A fuse holder hooks over the upper lip of a 35 mm rail and must snap onto the lower one. This slider does the snapping.
- Datum: middle of the rail's front face; x up, y out, z across.
- Lower lip: edge at x -17.5, from y -1 to 0.
- Guide in the nylon housing: y -3.95 to -0.95, z ±7.15, from the housing's lower end at x -39 up to x -17.65, where it opens into the rail's recess.
- In front of the guide, and open to it, a pocket from x -37.5 to -20.3, up to y 4.2.
- A 4 mm coil spring stands on the pocket's lower end. It pushes up with 4 N at 15 mm length and gains 1.1 N per mm.
- Pushing the holder onto the rail engages it. A flat screwdriver from below frees it with under 30 N.
- It must hold against a 30 N pull on the holder, and stay in the housing.
- Indoors of a closed box, up to 70 °C; 160,000 a year.

The slider has to run freely in a nylon guide, so I mould it in acetal, which slides well on nylon.

It is a plate 2.5 mm thick and 14 mm wide, with 0.5 mm of play in the guide's depth. At rest its tip stands at x -15.8, 1.7 mm behind the lip's edge. Drawn back 2.5 mm it clears the edge by 0.8 mm. A 2 mm chamfer on the tip's rear edge rides over the lip, so the holder snaps on by a push alone.

On its front face two cheeks, 4.6 mm apart, keep the 4 mm spring straight against a 2 mm lug. The same trough runs against both ends of the pocket, so it limits the travel and keeps the slider in the housing.

The lower end sticks out 5.5 mm below the housing, with an eye of 1.8 x 5 mm for the screwdriver. Fully drawn, the spring pushes with 4 + 2.5 x 1.1 = 7 N, well under 30 N.

The part in build123d (millimetres):

```python
"""Latch."""

from build123d import *

CUT = Mode.SUBTRACT
DRAFT = 0.5
HALF = 8.95
SIDE = 1.8
ROOM = HALF - SIDE
LIP_SLOT = 1.2
LATCH_T, LATCH_TIP, LATCH_TRAVEL, LATCH_LUG, LUG_T = 2.5, 15.8, 2.5, -22.4, 2
SPRING_L = 15
TROUGH_W = 7
HOLDER_LATCH = 44.5


def outline(*points, mode=Mode.ADD):
    anticlockwise = sum(a[0] * b[1] - a[1] * b[0] for a, b in zip(points, points[1:] + points[:1])) > 0
    Polygon(*(points if anticlockwise else points[::-1]), align=None, mode=mode)


def rect(x0, x1, y0, y1, mode=Mode.ADD):
    outline((x0, y0), (x1, y0), (x1, y1), (x0, y1), mode=mode)


def front(y):
    """The plane that faces out of a module at depth y."""
    return Plane((0, y, 0), x_dir=(1, 0, 0), z_dir=(0, 1, 0))


def drafted(sketch, amount, taper=DRAFT, both=False, mode=Mode.ADD):
    """A sketch extruded so that it narrows away from its plane."""
    solids = []
    for face in sketch.sketch.faces():
        for way in [face.normal_at() * a for a in (amount, -amount)[:1 + both]]:
            solid = Solid.extrude(face, way)
            sides = [side for side in solid.faces() if abs(side.normal_at().dot(way)) < 1e-6]
            solids.append(solid.draft(sides, Plane(face.center(), z_dir=way), taper) if taper else solid)
    add(solids, mode=mode)
    if part := sketch.builder_parent:  # the sketch is used up
        part.pending_faces, part.pending_face_planes = [], []


def spring_trough(floor, lug, length, height):
    """A slider's lug, with two cheeks that keep the spring on it."""
    back = lug - LUG_T if length > 0 else lug + LUG_T
    with BuildSketch(floor.offset(height)) as trough:
        rect(back, lug + length, -TROUGH_W / 2, TROUGH_W / 2)
        rect(lug, lug + 2 * length, -2.3, 2.3, CUT)
    drafted(trough, -height, taper=-DRAFT)


reach = HOLDER_LATCH

back = -LIP_SLOT - LATCH_T
with BuildPart() as latch:
    with BuildSketch(front(back)) as plate:
        rect(-reach, -LATCH_TIP, -5.75, 5.75)
        fillet(plate.vertices().group_by(Axis.X)[0], 2.5)
        rect(-35, -LATCH_TIP, 0.15 - ROOM, ROOM - 0.15)
        rect(1.5 - reach, 3.3 - reach, -2.5, 2.5, CUT)  # eye for a screwdriver
    extrude(amount=LATCH_T)
    chamfer(latch.edges().group_by(Axis.X)[-1].sort_by(Axis.Y)[0], 2)  # rides over the rail's lip
    spring_trough(front(-LIP_SLOT), LATCH_LUG, LATCH_TRAVEL - SPRING_L, 4.8)

result = latch.part
```
